This part carries the load deck of a small indoor vehicle on four upright posts. All positions are from the deck's centre. The posts are steel angles, 20 x 20 x 4 mm, standing between 124 and 144 mm lengthwise and 90 and 110 mm sideways in each quarter. On top lies a removable panel, 340 x 236 mm, with holes for M3 countersunk screws at the corners of a 316 x 212 mm rectangle. With the panel off, a battery of 206 x 90 mm must lift straight out, and radio plugs 157 mm toward the rear, up to 75 mm either side, must be in reach. The body shell is lowered over the posts and what is welded to them, and its fittings below the deck begin 192 mm out lengthwise and 132 mm sideways. The deck bears 500 N, at worst all along one side; 200 vehicles are built a year.

One flat ring does the whole job: 4 mm S235, laser-cut to 380 x 262 mm and welded to the posts. A frame of welded bars would need four joints and then flattening.

The opening is 306 x 170 mm and shifted 9 mm to the rear. Its rear edge so lies at 162 mm, past the plugs at 157 mm, and still leaves 8 mm for the panel to rest on. Elsewhere the panel has 26 mm or more.

Each long side is 46 mm wide and spans 248 mm between posts. With all 500 N spread along one side, it bends by 500 x 248 / 8 = 15.5 Nm, which gives 126 MPa, about half the yield strength. The rear side is weaker, as it is only 28 mm wide and spans 180 mm between posts. The same load along it gives 500 x 180 / 8 = 11.3 Nm and 151 MPa, about two thirds of the yield strength, so it holds too.

Four M3 threads match the panel's holes. They lie outside the posts, away from the most bent length. Corners are rounded to 10 mm inside and out.

CAD program (build123d, mm):

```python
"""Top frame."""

from functools import cache
from build123d import *

HATCH_LENGTH = 340
HATCH_WIDTH = 236
HATCH_SCREW_INSET = 12
CHASSIS_THICK = 4
FRAME_SIZE, FRAME_OPENING, FRAME_OPENING_X = (380, 262), (306, 170), -9  # the removable panel bears on 8 or more all round; the opening reaches the radio plugs at the rear, toward -x


def corners_of(length, width):
    return [(x * length / 2, y * width / 2) for x in (-1, 1) for y in (-1, 1)]


HATCH_BOLTS = corners_of(HATCH_LENGTH - 2 * HATCH_SCREW_INSET, HATCH_WIDTH - 2 * HATCH_SCREW_INSET)


@cache
def make_top_frame():
    with BuildPart() as frame:
        with BuildSketch():
            RectangleRounded(*FRAME_SIZE, 10)
            with Locations((FRAME_OPENING_X, 0)):
                RectangleRounded(*FRAME_OPENING, 10, mode=Mode.SUBTRACT)
        extrude(amount=CHASSIS_THICK)
        with Locations(HATCH_BOLTS):
            Hole(1.5)
    return frame.part


result = make_top_frame()
```
